- End cap of a brush motor: it carries the end bearing and covers brushes, filter board and cable entry.
- Datum: motor axis, mouth z = 0, closed end +z; 0° through one bolt.
- Motor shell: 77 mm outside, with a 72.9 mm spigot that stops at z 6. A ring gasket lies at the mouth.
- Bearing 608: 22 x 7 mm, z 60.8 to 67.8, with a 0.9 mm wave washer behind. It enters blind.
- Filter board: 66 mm across, up to z 17.8, with plug and free wires above.
- Two M5 through bolts at radius 30.5, 0 and 180°, seats at z 78.5, with 9 mm sealing washers.
- Cable gland M16x1.5 at radius 24.5, 60°, seat z 92. Vent M12x1.5 opposite, seat z 89.5.
- Pressure-washed at rest.
- 20,000 a year.

A deep cup with an inner boss and two ports suits die casting in A380. Mouth, register and bearing seat are turned, and the ports are tapped.

The bearing sits 20 mm inside the closed end, so a 30 mm boss hangs down from there to meet it. A 45° lead-in, 1 mm wide, catches the bearing, since nobody sees it enter. The seat is 7.9 mm deep and holds the wave washer too. Round the boss the cup stays open for the wires.

At the mouth a 73 mm register, 6 mm deep, takes the shell's spigot. The step at its end meets the spigot, so metal stops the joint before the gasket is crushed.

The bolt heads sit in notches 5.5 mm deep, open to the side. A pad inside keeps 3 mm of metal under each head. Walls grow from 3.3 mm above the register to nearly 4 mm at the closed end through the draft, 0.6° outside and 1.1° inside.

CAD program (CadQuery, mm):

```python
"""Motor cap."""

import math
import cadquery as cq

WALL = 3
ROOT_R = 0.8
CLEAR_D = 5.5
MOTOR_D = 77
MOTOR_JOINT = 1.6
MOTOR_SEAT_Z, SHELL_L, MOTOR_CAP_L = 5.5, 110.5, 84
SHELL_Z = MOTOR_SEAT_Z + MOTOR_JOINT
MOTOR_CAP_Z = SHELL_Z + SHELL_L + MOTOR_JOINT
BOLT_R = 30.5
BOLT_NOTCH = 11
BOLT_SINK = 5.5
PIP_R, PIP_D, PIP_L = 8, 4.5, 5.5  # peg beside the gland
PORT_R = 24.5
PORT_ANGLE = 60
PORT_D = 23
GLAND_BOSS = 8
VENT_BOSS = 5.5
SHELL_BORE = 70
REGISTER_D = 73
HOLDER_SEAT = 6
END_BEARING = (8, 22, 7)
END_BEARING_Z = 180
WAVE_T = 0.9
SEAT_LEAD = 1  # leads the end bearing into the cap


def polar(radius, angle):
    return radius * math.cos(math.radians(angle)), radius * math.sin(math.radians(angle))


GLAND_AT, VENT_AT = polar(PORT_R, PORT_ANGLE), polar(-PORT_R, PORT_ANGLE)


def circles(d, z=0, places=((0, 0),)):
    return cq.Workplane("XY", origin=(0, 0, z)).pushPoints(places).circle(d / 2)


def inside_corners(part, z):
    """Where walls and bosses rise from the floor at z."""
    return part.edges().filter(lambda e: abs(e.Center().z - z) < 0.01)


ceiling, seat, bearing = MOTOR_CAP_L - WALL, MOTOR_CAP_L - BOLT_SINK, END_BEARING_Z - MOTOR_CAP_Z
part = circles(MOTOR_D).extrude(MOTOR_CAP_L, taper=0.6).faces(">Z").edges().fillet(3)
part = part.cut(circles(SHELL_BORE + 0.5).extrude(ceiling, taper=1.1))
part = part.cut(circles(REGISTER_D).extrude(HOLDER_SEAT))

# Bearing boss
part = part.union(circles(END_BEARING[1] + 8, ceiling).extrude(bearing - ceiling, taper=2.2))
part = part.cut(circles(END_BEARING[1] - 3, bearing).extrude(ceiling - bearing, taper=2.2))
part = part.cut(circles(END_BEARING[1], bearing).extrude(END_BEARING[2] + WAVE_T))
part = part.cut(circles(END_BEARING[1] + 2 * SEAT_LEAD, bearing).extrude(SEAT_LEAD, taper=45))

# Notches for the heads of the through bolts, each on a pad
pads = (
    cq.Workplane("XY", origin=(0, 0, ceiling))
    .polarArray(BOLT_R, 0, 360, 2)
    .circle(BOLT_NOTCH / 2 + WALL)
    .extrude(seat - WALL - ceiling, taper=4)
    .intersect(circles(MOTOR_D - 4, ceiling).extrude(seat - WALL - ceiling))
)
part = inside_corners(part.union(pads), ceiling).fillet(ROOT_R)
notches = (
    cq.Workplane("XY", origin=(0, 0, MOTOR_CAP_L))
    .pushPoints([(BOLT_R + 5, 0), (-BOLT_R - 5, 0)])
    .slot2D(10 + BOLT_NOTCH + 0.5, BOLT_NOTCH + 0.5)
    .extrude(-BOLT_SINK, taper=4)
)
part = part.cut(notches)
part = part.cut(circles(CLEAR_D, seat, [(BOLT_R, 0), (-BOLT_R, 0)]).extrude(-WALL))
part = part.union(circles(PIP_D, MOTOR_CAP_L, [polar(PIP_R, PORT_ANGLE)]).extrude(PIP_L, taper=4))

# Ports for gland and vent: M16x1.5 and M12x1.5, EN 60423
for place, height, thread in ((GLAND_AT, GLAND_BOSS, 16), (VENT_AT, VENT_BOSS, 12)):
    part = part.union(circles(PORT_D + 0.5, ceiling, [place]).extrude(WALL + height, taper=1.8))
    part = part.cut(circles(thread, ceiling, [place]).extrude(WALL + height))

result = part
```
